- Job: shield a servo motor's encoder from dust and water jets (IP55) and let its lead out.
- Datum: joint face with the rear bracket, on the axis; distances run rearward, x right, y up from the output end.
- Bracket: spigot 69.88 mm, 2.7 long, with a 70 x 1 O-ring. M3 threads, 4 mm deep or more, at (-20.5, 35) and each 90° on, for M3 x 16 cap screws.
- Heads of other screws, 5.5 mm across and 3 high, stand on the joint at (20.5, 35) and each 90° on.
- Encoder: within 62 mm diameter, back to 13.3.
- Lead: 4.8 mm, leaves at the top at 7.5, in a rubber neck 6.4 mm across. A cable tie on it lies against the inside of the cover; the tie's head reaches 34.1 from the axis, between 5 and 10.
- Lead outlet: foot 20 x 11 on a flat 39.5 above the axis, two M2.5 x 8 screws at x = ±7, entering 3 mm.
- Room: 82 mm square, 27 long.
- Needed: 10,000 a year.

This is a closed cup with several pockets and holes along one direction, which suits die casting in A380. Only the joint and the lead's exit are machined.

The cover is 17 mm long with a 2 mm floor, so the inside ends at 15 mm, 1.7 mm behind the encoder. A 70 mm register, 3.2 deep, takes the spigot. The O-ring groove is 0.75 deep, which squeezes the cord by 19%.

The four screw holes are cast, 3.4 mm at the rear and wider toward the joint, so they need no drill. Corner notches 5 mm deep sink the cap heads and leave 12 mm under them. An M3 x 16 screw then enters the bracket by 4 mm. Separate pockets, 6.6 mm across at the joint, clear the other screw heads.

At the top the metal is about 5 mm thick over the room. That is enough for blind M2.5 threads 3.7 mm deep, so water can't follow the screws.

CAD program (FreeCAD, mm):

```python
"""Encoder cover.

z runs toward the output end, from the motor's mounting face: the joint with the bracket lies at z = -48, and the cover's rear at z = -65.
"""

import math
import FreeCAD as App
import Part
from FreeCAD import Vector

SIDE = 80
FLAT_WIDTH = 50  # each flat side, between the corner reliefs
EDGE_RADIUS = 2.5
RELIEF_RADIUS = 39.3  # floor of the corner reliefs
RELIEF_BLEND = 4
BRACKET_BACK = -48
COVER_BACK = -65
COVER_DRAFT = 1.2
CORE_DRAFT = 3
CAST_RADIUS = 1
OUTLET_SEAT = 39.5
M2_5 = 2.5
M3_CLEAR = 3.4
LUG_FAR, LUG_NEAR = 35, 20.5
TIE_SCREWS = [(LUG_NEAR, LUG_FAR), (-LUG_FAR, LUG_NEAR), (-LUG_NEAR, -LUG_FAR), (LUG_FAR, -LUG_NEAR)]
COVER_SCREWS = [(-x, y) for x, y in TIE_SCREWS]
COVER_GLAND_DEPTH = 0.75  # with the spigots' play, 19% squeeze
GLAND_WIDTH = 1.3
GLAND_FLARE, GLAND_LEAD = 0.15, 0.3
SPIGOT_LENGTH = 2.7
COVER_REGISTER = 70
ENCODER_FACE = BRACKET_BACK - SPIGOT_LENGTH
COVER_WALL = 2
COVER_REGISTER_END = ENCODER_FACE - 0.5
COVER_ROOM_D = 69.4
NOTCH_DEPTH, NOTCH_RADIUS = 5, 3.5
HEAD_POCKET, HEAD_POCKET_DEPTH = 6.7, 15  # for the tie screws' heads
COVER_HOLE_DRAFT = 1.5
SEAT_MARGIN, SEAT_RADIUS = 0.4, 2
OUTLET_AT = -55.5
OUTLET_WIDTH = 20
OUTLET_LENGTH = 11
OUTLET_SCREWS = [(-7, 0), (7, 0)]
OUTLET_THREAD, OUTLET_DRILL = 3.7, 4.5  # blind, so that no water follows the screws into the cover
BUSH_NECK_D = 6.4

Z_AXIS = Vector(0, 0, 1)


def taper(length, angle):
    return length * math.tan(math.radians(angle))


def top_plane(height, z):
    """A plane over the axis that faces up: its x runs across the motor and its y rearward."""
    return App.Placement(Vector(0, height, z), App.Rotation(Vector(1, 0, 0), -90))


def revolved(*points):
    """The solid of a section revolved about z, from (radius, z) corners."""
    corners = [Vector(r, 0, z) for r, z in points]
    return Part.Face(Part.makePolygon(corners + corners[:1])).revolve(Vector(0, 0, 0), Z_AXIS, 360)


def pad(width, length, radius, centre=Vector(0, 0, 0)):
    """The outline of a rectangle with rounded corners."""
    x, y = width / 2 - radius, length / 2 - radius
    arcs = [
        Part.makeCircle(radius, centre + Vector(sx * x, sy * y, 0), Z_AXIS, start, start + 90)
        for sx, sy, start in [(1, 1, 0), (-1, 1, 90), (-1, -1, 180), (1, -1, 270)]
    ]
    edges = []
    for arc, following in zip(arcs, arcs[1:] + arcs[:1]):
        edges += [arc, Part.makeLine(arc.Vertexes[-1].Point, following.Vertexes[0].Point)]
    return Part.Wire(edges)


def body_outline(z, inset=0):
    """The square body with its four relieved corners."""
    side, flat = SIDE / 2 - inset, FLAT_WIDTH / 2 - inset
    edge, relief, blend = EDGE_RADIUS - inset, RELIEF_RADIUS - inset, RELIEF_BLEND + inset
    diagonal = math.sqrt(0.5)

    # half a corner, from the flat side to the floor of the relief
    centre = Vector(math.sqrt((relief + blend) ** 2 - (flat + blend) ** 2), flat + blend, 0)
    inward = (centre * -1).normalize()
    middle = (inward + Vector(0, -1, 0)).normalize()
    half = [
        Vector(side, flat - edge, 0),
        Vector(side - edge + edge * diagonal, flat - edge + edge * diagonal, 0),
        Vector(side - edge, flat, 0),
        Vector(centre.x, flat, 0),
        centre + middle * blend,
        centre + inward * blend,
    ]
    corner = half + [Vector(relief * diagonal, relief * diagonal, 0)]
    corner += [Vector(p.y, p.x, 0) for p in reversed(half)]
    corner.append(Vector(edge - flat, side, 0))

    edges = []
    for k in range(4):
        turn = App.Placement(Vector(0, 0, z), App.Rotation(Z_AXIS, 90 * k))
        p = [turn.multVec(point) for point in corner]
        edges += [
            Part.Arc(p[0], p[1], p[2]).toShape(),
            Part.makeLine(p[2], p[3]),
            Part.Arc(p[3], p[4], p[5]).toShape(),
            Part.Arc(p[5], p[6], p[7]).toShape(),
            Part.Arc(p[7], p[8], p[9]).toShape(),
            Part.makeLine(p[9], p[10]),
            Part.Arc(p[10], p[11], p[12]).toShape(),
            Part.makeLine(p[12], p[13]),
        ]
    return Part.Wire(edges)


def o_ring_gland(register, face, way, depth):
    """(radius, z) from the flared mouth in a joint face to the gland's floor; way is the direction into the metal."""
    wall = register + depth
    return [(wall + GLAND_FLARE, face), (wall, face + way * GLAND_LEAD), (wall, face + way * GLAND_WIDTH)]


def fillet_floor(shape, z, radius):
    return shape.makeFillet(radius, [e for e in shape.Edges if abs(e.CenterOfMass.z - z) < 0.01])


def rounded_cut(diameter, depth, draft, radius):
    """The steel that cores a pocket from z = 0 toward -z: drafted, with a radius round its floor."""
    core = Part.makeCone(diameter / 2 - taper(depth, draft), diameter / 2, depth, Vector(0, 0, -depth))
    return fillet_floor(core, -depth, radius)


def blind_thread(diameter, pitch, thread, drilled):
    """The solid of a blind tapped hole that runs from z = 0 toward -z and ends in the drill's point."""
    core = (diameter - pitch) / 2
    return revolved(
        (0, 0), (diameter / 2, 0), (diameter / 2, -thread), (core, -thread), (core, -drilled),
        (0, -drilled - core / math.tan(math.radians(70))))


def cover_shell():
    inset = taper(BRACKET_BACK - COVER_BACK, COVER_DRAFT)
    shell = Part.makeLoft([body_outline(BRACKET_BACK), body_outline(COVER_BACK, inset)], True, True)
    shell = fillet_floor(shell, COVER_BACK, CAST_RADIUS)
    notches = []  # open corners for the heads of its screws
    flare = taper(NOTCH_DEPTH, CORE_DRAFT)
    size, radius = 4 * NOTCH_RADIUS, NOTCH_RADIUS - 0.5
    for x, y in COVER_SCREWS:
        x += math.copysign(NOTCH_RADIUS, x)
        y += math.copysign(NOTCH_RADIUS, y)
        floor = pad(size, size, radius, Vector(x, y, COVER_BACK + NOTCH_DEPTH))
        mouth = pad(size + 2 * flare, size + 2 * flare, radius + flare, Vector(x, y, COVER_BACK))
        notches.append(Part.makeLoft([floor, mouth], True, True))
    return shell.cut(notches)


def cover_rooms():
    """The encoder's room, pockets over the tie screws' heads, and the cored screw holes."""
    mouth = BRACKET_BACK + 1
    room = rounded_cut(COVER_ROOM_D, mouth - COVER_BACK - COVER_WALL, CORE_DRAFT, 1.5)
    rooms = [room.translated(Vector(0, 0, mouth))]
    pocket = rounded_cut(HEAD_POCKET, HEAD_POCKET_DEPTH, CORE_DRAFT, CAST_RADIUS)
    rooms += [pocket.translated(Vector(x, y, mouth)) for x, y in TIE_SCREWS]
    start = COVER_BACK + NOTCH_DEPTH
    length = mouth - start
    for x, y in COVER_SCREWS:
        rooms.append(Part.makeCone(
            M3_CLEAR / 2, M3_CLEAR / 2 + taper(length, COVER_HOLE_DRAFT), length, Vector(x, y, start)))
    return rooms


def make_encoder_cover():
    register = COVER_REGISTER / 2
    cover = cover_shell().cut(cover_rooms())
    cover = cover.cut(revolved(
        (0, BRACKET_BACK), *o_ring_gland(register, BRACKET_BACK, -1, COVER_GLAND_DEPTH), (register, BRACKET_BACK - GLAND_WIDTH),
        (register, COVER_REGISTER_END), (0, COVER_REGISTER_END)))
    seat = top_plane(OUTLET_SEAT, OUTLET_AT)
    recess = Part.Face(pad(OUTLET_WIDTH + 2 * SEAT_MARGIN, OUTLET_LENGTH + 2 * SEAT_MARGIN, SEAT_RADIUS)).extrude(Vector(0, 0, 1))
    cover = cover.cut(recess.transformed(seat.toMatrix()))
    neck = Part.makeCylinder(BUSH_NECK_D / 2, 8, Vector(0, 0, -8))
    cover = cover.cut(neck.transformed(seat.toMatrix()))
    thread = blind_thread(M2_5, 0.45, OUTLET_THREAD, OUTLET_DRILL)
    for x, y in OUTLET_SCREWS:
        cover = cover.cut(thread.translated(Vector(x, y, 0)).transformed(seat.toMatrix()))
    return cover.removeSplitter()


result = make_encoder_cover()
Part.show(result)
```
